A wafer lift's greased rails and screw need a cover toward the wafers, removable upward for service. Sizes run up from the column's lower end, across from its arm-side face and out from its back. The column is 388 high, 149 across and 80 out. M3 threads wait at 102 out (3.5 up; 4 and 140 across); on spacers 30 off the arm-side face (300 up; 4.5 and 73 out); on the head plate's top at 398 up (12 and 141 across; 24 and 75 out, four in all); and in its back edge, 2 behind the column (393 up, 125 across). A fixed beam crosses the arm side, 7 to 115.5 up and 10 to 70 out. The carriage moves up to 93 out and leaves on the side opposite the arm. A tray sweeps past at 109 out. It is wiped with isopropanol; 150 a year.

Three sides need closing and the fourth must stay open for the carriage, which suits one folded sheet. I use 1 mm stainless 304, laser cut, folded three times, brushed and passivated, so wiping does it no harm.

The folds give a wide face of 400 × 190, a narrow face toward the arm, a lid, and a small tab that turns under the head plate's back edge. The lid meets the narrow face with an open 0.3 seam, so there is no weld to dress.

The wide face lies 102 to 103 out. That leaves 9 to the carriage inside and 6 to the tray outside.

The fixed beam would block a closed window when the cover is lifted off. The opening is therefore a notch that runs out at the lower edge and the back edge, 75 wide, with 2 of play at the beam's outer side and top. Two spare holes sit lower on the narrow face.

A notch closed at the back, 64 wide, would leave a tail along the narrow face's back edge, 11 wide and 118.5 long, held at its upper end only. A push of 3.3 N at its tip gives 3.3 × 118.5 / (11 × 1² / 6) = 213 MPa, about where 304 yields, so handling or wiping would bend it for good. It would close nothing, since the column's wall stands behind it. So the notch runs out at the back edge too, over the lowest 118.5 of the face.

CAD program (build123d, mm):

```python
"""Column cover.

x runs up, y across from the arm's side and z out. The column's lower end lies at x = 1, its arm-side face at y = 31 and its back at z = 11.
"""

from build123d import *

CLEAR = {2: 2.4, 2.5: 2.9, 3: 3.4, 4: 4.5, 5: 5.5, 6: 6.6}
SHEET = 1
COL_Z = 51  # middle plane of column, screw, motor and mounting face
COL_X = (1, 389)
HEAD_T = 10
COVER_L, COVER_W, COVER_Z = 400, 190, (8, 114)
COVER_FOOT_SCREWS = [(4.5, 35), (4.5, 171)]
COVER_SIDE_X, COVER_SPARE_X, COVER_SIDE_Z = 301, 139, (15.5, 84)
COVER_LID_SCREWS = [(y, z) for y in (43, 172) for z in (35, 86)]
COVER_TAB_Y, COVER_TAB_W, COVER_TAB_L = 156, 30, 12
COVER_SEAM, COVER_PLAY = 0.3, 2  # gap at the lid's corner, and round the mounting bracket
MOUNT_X = (8, 116.5)
BEAM_W = 60
WAYS = {"+x": ((1, 0, 0), (0, 1, 0)), "-x": ((-1, 0, 0), (0, 1, 0)), "+y": ((0, 1, 0), (1, 0, 0)),
        "-y": ((0, -1, 0), (1, 0, 0)), "+z": ((0, 0, 1), (1, 0, 0)), "-z": ((0, 0, -1), (1, 0, 0))}
UNDER = (Align.CENTER, Align.CENTER, Align.MAX)


def facing(way, x, y, z, turn=0):
    """A place whose z axis points the given way."""
    return Plane((x, y, z), x_dir=WAYS[way][1], z_dir=WAYS[way][0]).location * Rot(0, 0, turn)


def about(width, middle=0):
    return (middle - width / 2, middle + width / 2)


def grown(span, by):
    return (span[0] - by, span[1] + by)


def block(xs, ys, zs, mode=Mode.ADD):
    with Locations((min(xs), min(ys), min(zs))):
        Box(abs(xs[1] - xs[0]), abs(ys[1] - ys[0]), abs(zs[1] - zs[0]), align=Align.MIN, mode=mode)


def patch(xs, ys, radius=0, mode=Mode.ADD):
    """A rectangle between limits, in a sketch."""
    with Locations((sum(xs) / 2, sum(ys) / 2)):
        if radius:
            RectangleRounded(xs[1] - xs[0], ys[1] - ys[0], radius, mode=mode)
        else:
            Rectangle(xs[1] - xs[0], ys[1] - ys[0], mode=mode)


def drill(way, mouths, d, depth):
    """Holes into a face that looks the given way."""
    with Locations(*[facing(way, *p) for p in mouths]):
        Cylinder(d / 2, depth, align=UNDER, mode=Mode.SUBTRACT)


def at_height(points, z):
    return [(x, y, z) for x, y in points]


def folded(corners, t):
    """The section of a folded sheet from the corners of its middle line; the inside radius is one thickness."""
    with BuildSketch() as section:
        with BuildLine():
            FilletPolyline(*corners, radius=1.5 * t)
        trace(line_width=t)
    return section.sketch


low, top, end, half = COVER_Z[0], COVER_Z[1] - SHEET / 2, COVER_L - SHEET / 2, SHEET / 2
with BuildPart() as cover:
    with BuildSketch(Plane.YZ):  # wide and narrow face
        add(folded([(COVER_W, top), (half, top), (half, low)], SHEET))
    extrude(amount=COVER_L - 3 * SHEET)
    block((0, COVER_L - SHEET - COVER_SEAM), (0, SHEET), (low, COVER_Z[1] - 3 * SHEET))
    with BuildSketch(Plane.XZ.offset(-COVER_W)):  # lid
        add(folded([(COVER_L - COVER_TAB_L, top), (end, top), (end, low + 3 * SHEET)], SHEET))
    extrude(amount=COVER_W - 3 * SHEET)
    block((COVER_L - SHEET, COVER_L), (0, COVER_W), (low + 3 * SHEET, COVER_Z[1] - 3 * SHEET))
    with BuildSketch(Plane.XZ.offset(-COVER_TAB_Y)):  # tab round the head plate
        add(folded([(end, low + COVER_TAB_L), (end, low + half), (COVER_L - COVER_TAB_L, low + half)], SHEET))
    extrude(amount=COVER_TAB_W / 2, both=True)
    with BuildSketch(Plane.XZ):  # the mounting bracket passes here; open at the back edge too, so that no weak tail is left
        patch(grown((-MOUNT_X[0], MOUNT_X[1]), COVER_PLAY), (0, about(BEAM_W, COL_Z)[1] + COVER_PLAY), COVER_PLAY)
    extrude(amount=-SHEET, mode=Mode.SUBTRACT)
    drill("+z", at_height(COVER_FOOT_SCREWS, COVER_Z[1]), CLEAR[3], SHEET)
    drill("-y", [(x, 0, z) for x in (COVER_SIDE_X, COVER_SPARE_X) for z in COVER_SIDE_Z], CLEAR[3], SHEET)
    drill("+x", [(COVER_L, y, z) for y, z in COVER_LID_SCREWS], CLEAR[3], SHEET)
    drill("-z", [(COL_X[1] + HEAD_T / 2, COVER_TAB_Y, low)], CLEAR[3], SHEET)

result = cover.part
```
